Two such plates, 25.4 mm apart, form the frame inside each rubber track of a 240 kg robot. 40 a year; mud, stones.

Positions (y, z) in mm: y rearward from the first road wheel, z above ground.
- Road wheels at y 0, 196, 392, 588. Their hubs, 42 across, cross the plate's plane at z 72 and rise 15.
- Swing arm pivots, M8: y 75, 121, 317, 513 at z 112; an 8 mm stop pin 42 above each.
- Hull mounts, M8: at each wheel's y, z 190 and 228. Spring seat dowels, 6 mm, 13 each side of the lower one.
- Tensioner: M8 at (0, 272); its screw runs forward to rearward at z 250 and needs a spanner from y 12 to 54.
- Idler hub, 42 across, at (-116, 250), and its carrier's M8 bolts at (-36, 236) and (-36, 264), all adjustable 12 each way.
- Fixed guide hub, 42 across: (-80, 146).
- Sprocket, 206 across: (736, 190).
- One wheel may take 2.4 kN.

All the interfaces lie in one plane, so the part is a flat plate, laser cut from 6.35 mm aluminium. The stop pin and dowel holes are drilled. With no bends and every hole right through, the same plate serves inside and outside, left and right.

In the worst bump the wheel is fully up, and 81 mm from the pivot along the frame. The arm leans on its stop pin with 2,400 x 81 / 42 = 4.6 kN, and the pivot takes 5.2 kN. Even on one plate alone that is 5,200 / (8 x 6.35) = 102 MPa of bearing pressure, which 6061-T6 bears.

The lower edge follows the wheels. It drops to z 92 round each pivot and arches to z 160 over each hub, whose top rises to 108. The rear end stops 11 mm short of the sprocket.

Idler hub and carrier bolts run in slots with 24 mm between their end centres, which gives the 12 mm each way. Behind the tensioner the upper edge is notched 42 mm long and down to z 224, so that a spanner can swing on the screw. Slots between the mounts save weight. Their pattern leaves out the one at y 54, z 224: it would sit on the notch's rear lower corner, break into the notch, deepen it by 5.5 mm and leave two sharp corners where the spanner swings, and it would save only 4 g.

The part in FreeCAD (millimetres):

```python
"""Frame plate, drawn flat: x is the brief's y less 246, y is the brief's z, and z runs through the thickness."""

import math

import FreeCAD as App
import Part
from FreeCAD import Vector

FRAME_PLATE = 6.35
CLEAR = {2: 2.4, 2.5: 2.9, 3: 3.4, 4: 4.5, 5: 5.5, 6: 6.6, 8: 9}
TRACK_BAND = 10
TRACK_LUG = 12
ROAD_D = 100
ROAD_FIRST, ROAD_PITCH = -246, 196
ROAD = [(ROAD_FIRST + k * ROAD_PITCH, TRACK_LUG + TRACK_BAND + ROAD_D / 2) for k in range(4)]
IDLER = (-362, 250)
GUIDE = (-326, 146)
SEAT_BOLT_Z = 190
HUB_D = 42
ARM_REACH = 75
ARM_DROP = 40
ARM_STOP = 42
ARM_WAYS = (-1, 1, 1, 1)  # the first arm leads, the others trail
PIVOTS = [(y - way * ARM_REACH, z + ARM_DROP) for (y, z), way in zip(ROAD, ARM_WAYS)]
STOP_PIN_END = 8
SEAT_DOWELS = 26
CARRIER_BOLTS = ((80, -14), (80, 14))
TENSION = 12
JACK_Y = ROAD_FIRST
JACK_W = 24
JACK_BOLT = 22
SPANNER_GAP, SPANNER_DROP = 42, 26  # the plates are notched at the jack screw's jam nut and head


def outline(points):
    """A closed face through (u, v, corner radius)."""
    corners = [Vector(u, v, 0) for u, v, _ in points]
    arcs = []
    for i, (_, _, radius) in enumerate(points):
        corner = corners[i]
        back = (corners[i - 1] - corner).normalize()
        ahead = (corners[(i + 1) % len(corners)] - corner).normalize()
        half = back.getAngle(ahead) / 2
        reach = radius / math.tan(half)
        middle = corner + (back + ahead).normalize() * (radius / math.sin(half) - radius)
        arcs.append((corner + back * reach, middle, corner + ahead * reach))
    edges = []
    for i, arc in enumerate(arcs):
        edges.append(Part.LineSegment(arcs[i - 1][2], arc[0]).toShape())
        edges.append(Part.Arc(*arc).toShape())
    return Part.Face(Part.Wire(edges))


def slot(y, z, separation, height, rotation=0):
    """A slot cutter through the plate, sized by the distance between its end centres and its width."""
    h, r = separation / 2, height / 2
    edges = [
        Part.LineSegment(Vector(-h, -r, 0), Vector(h, -r, 0)).toShape(),
        Part.Arc(Vector(h, -r, 0), Vector(h + r, 0, 0), Vector(h, r, 0)).toShape(),
        Part.LineSegment(Vector(h, r, 0), Vector(-h, r, 0)).toShape(),
        Part.Arc(Vector(-h, r, 0), Vector(-h - r, 0, 0), Vector(-h, -r, 0)).toShape(),
    ]
    tool = Part.Face(Part.Wire(edges)).extrude(Vector(0, 0, FRAME_PLATE))
    tool.rotate(Vector(0, 0, 0), Vector(0, 0, 1), rotation)
    tool.translate(Vector(y, z, 0))
    return tool


def pierce(d, spots):
    """Hole cutters through the plate."""
    return [Part.makeCylinder(d / 2, FRAME_PLATE, Vector(y, z, 0)) for y, z in spots]


STOP_PINS = [(y, z + ARM_STOP) for y, z in PIVOTS]
JACK_BOLTS = [(JACK_Y, IDLER[1] + side * JACK_BOLT) for side in (-1, 1)]
MOUNTS_Z = (SEAT_BOLT_Z, JACK_BOLTS[0][1])
MOUNTS = [(y, z) for y, _ in ROAD for z in MOUNTS_Z]
FRAME_HOLES = pierce(STOP_PIN_END, STOP_PINS)
FRAME_HOLES += pierce(6.2, [(y + side * SEAT_DOWELS / 2, SEAT_BOLT_Z) for y, _ in ROAD for side in (-1, 1)])

low, arch, top, nose = 92, 160, 250, 286
points = [(-402, nose, 26), (-402, 215, 20), (-350, 116, 24), (-296, 116, 12), (ROAD[0][0] - 28, arch, 20), (ROAD[0][0] + 28, arch, 20), (PIVOTS[0][0] - 19, low, 14)]
for k, (y, _) in enumerate(PIVOTS[1:]):
    points += [(y - 63, arch, 20), (y - 17, low, 14)] * bool(k) + [(y + 19, low, 14), (y + 47, arch, 20)]
jack, sill = JACK_Y + JACK_W / 2, IDLER[1] - SPANNER_DROP
points += [(376, arch, 16), (376, top, 16), (jack + SPANNER_GAP, top, 10), (jack + SPANNER_GAP, sill, 10), (jack, sill, 6), (jack, nose, 10)]
plate = outline(points).extrude(Vector(0, 0, FRAME_PLATE))

tools = [slot(*IDLER, 2 * TENSION, HUB_D + 0.4)]
tools += [slot(IDLER[0] + u, IDLER[1] + v, 2 * TENSION, CLEAR[8]) for u, v in CARRIER_BOLTS]
tools += pierce(HUB_D + 0.3, [GUIDE])
slots = [(y + ROAD_PITCH / 2 + u, 210 + v) for y, _ in ROAD[:3] for u in (-44, 0, 44) for v in (14, -14)]
tools += [slot(y, z, 28 - 11, 11) for y, z in slots[1:]]  # lightening slots; the first would break into the spanner notch
for y, _ in ROAD[:3]:  # and smaller ones round them
    middle = y + ROAD_PITCH / 2
    tools += [slot(middle + u, 210 - 34, 20 - 9, 9) for u in (-35, 20)]
    tools.append(slot(middle + 69, 210 - 18, 32 - 7, 7, rotation=90))
tools += pierce(CLEAR[8], PIVOTS + JACK_BOLTS[1:] + MOUNTS)
tools += FRAME_HOLES

result = plate.cut(tools)
Part.show(result)
```
